Alarm cables from a transformer end in a small steel terminal box on its side wall. The box needs a removable front cover.

- The box's front is a flat frame, 220 mm wide and 240 mm high, 6.35 mm thick, with the box's walls flush behind it.
- Four M6 threads in the frame, at the corners of a 192 × 212 mm rectangle about its middle.
- A 4 mm nitrile gasket of the frame's outline lies between; it wants about a fifth of squeeze.
- Water may drip down the wall and must not stand at the gasket's edge.
- Cable glands under the box begin 35 mm behind the cover's inner face.
- 60 a year, opened with a screwdriver.

A flat plate would close the box, but water running down it would reach the gasket's edge. So all four edges are folded back as a drip skirt.

Steel sheet of 2.66 mm is laser-cut and folded on the brake, which needs no tooling of its own. The skirt reaches 15 mm behind the inner face. That covers the squeezed gasket (3.2 mm) and the frame (6.35 mm) with nearly 6 mm to spare, and stays well short of the glands at 35 mm. Its inside stands 7 mm off the frame all round, so the 3 mm bend radius clears the gasket and water drips free.

The corners are left open, so no corner weld is needed. The flanges are 2 mm longer than the frame's sides, so each covers its whole edge. Four 6.6 mm holes take the M6 screws. The lid is painted.

The model, in build123d:

```python
"""Box lid. Its inner face lies on z = 0; the folded edges shed water past the gasket."""

from build123d import *

T3 = 2.66
CLEAR = {3: 3.4, 4: 4.5, 5: 5.5, 6: 6.6, 8: 9, 10: 11, 12: 13.5, 16: 18, 20: 22}
STAND_OFF = 18
STAND_OFF_R = 3
BOX_W = 220
BOX_H = 240
BOX_RIM = 24
LID_PLAY = 4


def corners_of(w, h=None):
    return [(i * w / 2, j * (h or w) / 2) for i, j in ((-1, -1), (1, -1), (1, 1), (-1, 1))]


def outline(points, plane=Plane.XY):
    """A closed sketch through (u, v) corners; (u, v, r) is rounded."""
    with BuildSketch(plane) as sketch:
        turn = sum(a[0] * b[1] - a[1] * b[0] for a, b in zip(points, points[1:] + points[:1]))
        Polygon(*[p[:2] for p in (points if turn > 0 else points[::-1])], align=None)
        for u, v, r in [p for p in points if len(p) == 3]:
            fillet(sketch.vertices().sort_by_distance((u, v, 0))[0], r)
    return sketch.sketch


def strip(points, t, r, plane=Plane.XY):
    """The section of a strip of thickness t, bent to inside radius r along a centre line."""
    ways = [(Vector(b) - Vector(a)).normalized() for a, b in zip(points, points[1:])]
    sides = {1: [], -1: []}
    for p, a, b in zip(points, ways[:1] + ways, ways + ways[-1:]):
        mitre, turn = Vector(-a.Y - b.Y, a.X + b.X) * (t / 2 / (1 + a.dot(b))), a.cross(b).Z
        for side, row in sides.items():
            corner = (p[0] + side * mitre.X, p[1] + side * mitre.Y)
            row.append((*corner, r if side * turn > 0 else r + t) if abs(turn) > 0.01 else corner)
    return outline(sides[1] + sides[-1][::-1], plane)


def drill(places, d, depth):
    """Holes in the part being built, each going in against the z of its place."""
    with Locations(*places):
        Cylinder(d / 2, depth, align=(Align.CENTER, Align.CENTER, Align.MAX), mode=Mode.SUBTRACT)


def at_height(points, z):
    return [(x, y, z) for x, y in points]


LID_HOLES = corners_of(BOX_W - BOX_RIM - 4, BOX_H - BOX_RIM - 4)

with BuildPart() as part:
    for span, length, plane in ((BOX_W, BOX_H, Plane.XZ), (BOX_H, BOX_W, Plane.YZ)):
        u = span / 2 + LID_PLAY + STAND_OFF_R + T3 / 2
        extrude(strip([(-u, T3 - STAND_OFF), (-u, T3 / 2), (u, T3 / 2), (u, T3 - STAND_OFF)], T3, STAND_OFF_R, plane), length / 2 + 1, both=True)
    drill(at_height(LID_HOLES, T3), CLEAR[6], T3)

result = part.part
```
